- Upper shell of a small duck robot's head; seen from all sides. 20,000 a year.
- Datum: crossing of the head's yaw and roll axes; X forward, Y left, Z up, mm.
- Stands on the head base at z = -2.8, and at the two front screws on pads of the base at z = -1.6. The base is 45.5 to each side at x = 62 and ends in a round back at x = -54.7.
- Holds the edge of a face plate that lies from x = 56.2 to 58. Beyond 35.5 to each side the plate is thinner, and its back lies at x = 57.
- The jaw turns about x = -1, z = 4.7. Its arms, of 9 radius, lie 42.3 to 45 to each side. On the right its bearing, 15 across, lies from y = -39 to -36 and is in place before the hood is lowered.
- 2 mm tapping screws come from below at (54.5, ±39) and (-48, ±11).
- Inside: a warm metal leaf from x = -13 to 37. Its top falls from z = 35.8 at the front to 32.3 at the rear, and it narrows from 22 to 17 to each side.
- Loads: about 5 N at the bearing; falls from standing height.

The hood is a visible shell that must survive falls, so it is moulded in PC-ABS with a 1.8 mm wall. Its sections are full arches centred 12 mm below the datum. They are therefore widest below the seam and close in all the way up, and one core draws straight down out of the shell.

The crown is about 44 mm high at the front, which leaves 3 to 4 mm of air over the middle of the warm leaf, and about 0.9 mm over its front corners. The front rim leans 7.3° forward and shades the face. The face plate's edge sits in a groove 0.6 mm deep, open at the seam, so the hood slides down over it.

The jaw's bearing is already in place, so its seat is a slot 15 mm wide that opens downward. Notches clear the jaw's arms by 0.8 mm. Four bosses with 1.6 mm pilots take the screws from below, and no fastener shows on top.

The part in build123d (millimetres):

```python
"""Hood."""

from functools import cache
from math import copysign, cos, pi, radians, sin, tan
from build123d import *

DRAFT = 0.6  # degrees, on walls over 3 high
WALL = 1.8
PILOT = 1.6
BOSS_D = 4.6
SMALL_BEARING = (10, 15, 3)
JAW_X = -1
JAW_Z = 4.7
SEAM_Z = -2.8
BEAK_X, HOOD_LEAN, RIM_EDGE = 62, 7.3, 0.7
HOOD_FOOT, HOOD_FULLNESS = -12, 2.8
HOOD_ARCHES = [  # x of the foot, lean to the rear, height, half width
    (72, 0, 56, 45.9), (48, 0, 54.3, 45.2), (24, 0, 52.6, 44.2), (2, 4, 50.8, 42.7), (-12, 14, 48.5, 41.1),
    (-21, 28, 42.7, 39.6), (-26, 45, 35, 38.6), (-29, 63, 28.3, 37.7), (-31, 82, 24, 37.3)]
JAW_R = 9
PIVOT_Y = -39  # outer face of the jaw's bearing
HOOD_SCREWS_FRONT, HOOD_SCREWS_REAR = [(54.5, 39), (54.5, -39)], [(-48, 11), (-48, -11)]
HOOD_SEAT_Z = -1.6  # the front screw bosses end here, on the base's pads
FACE_RELIEF = (35.5, 0.8)  # beyond this half width the face is so much thinner, in front of the front screw bosses
FACE_X, FACE_T, FACE_GROOVE = 58, 1.8, 0.6
SUB = Mode.SUBTRACT
PLANES = {"X": Plane.YZ, "Y": Plane.XZ, "Z": Plane.XY}


def outline(*corners):
    """A polygon through (u, v) or (u, v, corner radius)."""
    area = sum(a[0] * b[1] - b[0] * a[1] for a, b in zip(corners, corners[1:] + corners[:1]))
    with BuildSketch() as sketch:
        Polygon(*[c[:2] for c in (corners if area > 0 else corners[::-1])], align=None)
        for u, v, radius in (c for c in corners if len(c) == 3 and c[2]):
            fillet(sketch.vertices().sort_by_distance((u, v, 0))[0], radius)
    return sketch.sketch


def rect(u0, u1, v0, v1, radius=0):
    return outline((u0, v0, radius), (u1, v0, radius), (u1, v1, radius), (u0, v1, radius))


def discs(d, spots=((0, 0),)):
    with BuildSketch() as sketch:
        with Locations(*spots):
            Circle(d / 2)
    return sketch.sketch


def joined(*sketches, less=()):
    with BuildSketch() as sketch:
        for one in sketches:
            add(one)
        for one in less:
            add(one, mode=SUB)
    return sketch.sketch


def prisms(sketch, axis, start, end, draft=0):
    """The sketch drawn out along an axis from start to end, narrowing by the draft."""
    way = -1 if axis == "Y" else 1
    solids = []
    for face in sketch.faces():
        face = face if face.normal_at().Z > 0 else -face
        run = Vector(0, 0, abs(end - start))
        solid = Solid.extrude_taper(face, run, draft) if draft else Solid.extrude(face, run)
        solid = solid if (end - start) * way > 0 else solid.mirror(Plane.XY)
        solids.append(solid.moved(PLANES[axis].offset(start * way).location))
    return solids


def rise(sketch, axis, start, end, draft=0, mode=Mode.ADD):
    """Extrudes a sketch into the piece that is being built."""
    add(prisms(sketch, axis, start, end, draft), mode=mode)


def holes(d, spots, axis, start, end, draft=0):
    rise(discs(d, spots), axis, start, end, draft, SUB)


def arch(x, lean, height, half):
    """One section of the hood: a full arch that stands below the seam and leans to the rear."""
    turns = [pi * k / 16 for k in range(17)]
    reach = [(abs(cos(t)) ** HOOD_FULLNESS + abs(sin(t)) ** HOOD_FULLNESS) ** (-1 / HOOD_FULLNESS) for t in turns]
    up = Vector(-sin(radians(lean)), 0, cos(radians(lean)))
    points = [Vector(x, half * r * cos(t), HOOD_FOOT) + up * (height * r * sin(t)) for t, r in zip(turns, reach)]
    curve = Edge.make_spline(points, [up * (height * pi), up * (-height * pi)], parameters=[k / 16 for k in range(17)], scale=False)
    return Wire([curve, Edge.make_line(points[-1], points[0])])


def faired(rows, steps=3):
    """The rows with others between them, on a smooth curve: a loft through few sections ripples."""
    rows = [[2 * a - b for a, b in zip(*rows[:2])], *rows, [2 * b - a for a, b in zip(*rows[-2:])]]
    between = [[b + t * (c - a + t * (2 * a - 5 * b + 4 * c - d + t * (3 * (b - c) + d - a))) / 2 for a, b, c, d in zip(*rows[k:k + 4])]
               for k in range(len(rows) - 3) for t in (i / steps for i in range(steps))]
    return [*between, rows[-2]]


@cache
def hood_body(inset=0):
    """The hood's skin, or the room that far inside it; it runs on past the seam and the rim."""
    return Solid.make_loft([arch(x, lean, height - inset, half - inset) for x, lean, height, half in faired(HOOD_ARCHES)])


def before_rim():
    """All that lies in front of the hood's leaning rim, or under the seam."""
    return prisms(outline((-90, SEAM_Z), (BEAK_X, SEAM_Z), (BEAK_X + 70 * tan(radians(HOOD_LEAN)), SEAM_Z + 70), (110, SEAM_Z + 70), (110, -40), (-90, -40)), "Y", -70, 70)


def hood_notch(side):
    """The hood's notch round a jaw arm; on the right, the bearing's seat stands behind it."""
    shape = joined(discs(2 * JAW_R + 1.6, [(JAW_X, JAW_Z)]), outline((JAW_X - JAW_R - 1, SEAM_Z - 1), (17.5, SEAM_Z - 1), (JAW_X + 8.6, JAW_Z + 4.6), (JAW_X - JAW_R - 0.8, JAW_Z)))
    return prisms(shape, "Y", side * (34 if side > 0 else -PIVOT_Y + 0.9), side * 70)


def u_slot(width):
    """A seat about the jaw's axis that is open downward."""
    r = width / 2
    return joined(discs(width, [(JAW_X, JAW_Z)]), outline((JAW_X - r, JAW_Z), (JAW_X - r - 0.1, SEAM_Z - 1), (JAW_X + r + 0.1, SEAM_Z - 1), (JAW_X + r, JAW_Z)))


ring_in = PIVOT_Y + SMALL_BEARING[2]
with BuildPart() as hood:
    add(hood_body())
    add(before_rim(), mode=SUB)
    add(hood_body(WALL), mode=SUB)
    fillet(hood.faces().sort_by(Axis.X)[-1].edges().sort_by(SortBy.LENGTH)[-2:], RIM_EDGE)
    with BuildPart(mode=SUB):  # groove for the face
        add(hood_body(WALL - FACE_GROOVE))
        rise(outline((FACE_X - FACE_T - 0.7, SEAM_Z - 1), (FACE_X + 0.1, SEAM_Z - 1), (FACE_X + 0.1, 50), (FACE_X - FACE_T - 0.1, 50)), "Y", -50, 50, mode=Mode.INTERSECT)
    with BuildPart():  # screw bosses and the seat of the jaw's bearing
        rise(discs(BOSS_D + 0.2, HOOD_SCREWS_REAR), "Z", 28, SEAM_Z, DRAFT)
        for x, y in HOOD_SCREWS_FRONT:
            rise(rect(x - 2.6, FACE_X - FACE_T + FACE_RELIEF[1] - 0.2, y - copysign(2.6, y), copysign(48, y)), "Z", 28, HOOD_SEAT_Z, DRAFT)
        rise(rect(JAW_X - 9.6, JAW_X + 9.6, -46, ring_in + 1.6), "Z", 24, SEAM_Z, DRAFT)
        for side in (1, -1):
            rise(rect(JAW_X + side * 0.7, JAW_X + side * 7, PIVOT_Y + 0.2, ring_in - 0.2), "Z", JAW_Z, 30, DRAFT, SUB)
        add(hood_body(WALL / 2), mode=Mode.INTERSECT)
    for side in (1, -1):
        add(hood_notch(side), mode=SUB)
    rise(u_slot(SMALL_BEARING[1]), "Y", PIVOT_Y - 0.1, ring_in + 0.1, mode=SUB)
    rise(u_slot(SMALL_BEARING[1] - 1.8), "Y", PIVOT_Y - 2, ring_in + 2, mode=SUB)
    holes(PILOT, HOOD_SCREWS_FRONT + HOOD_SCREWS_REAR, "Z", SEAM_Z, SEAM_Z + 11, DRAFT)

result = hood.part
```
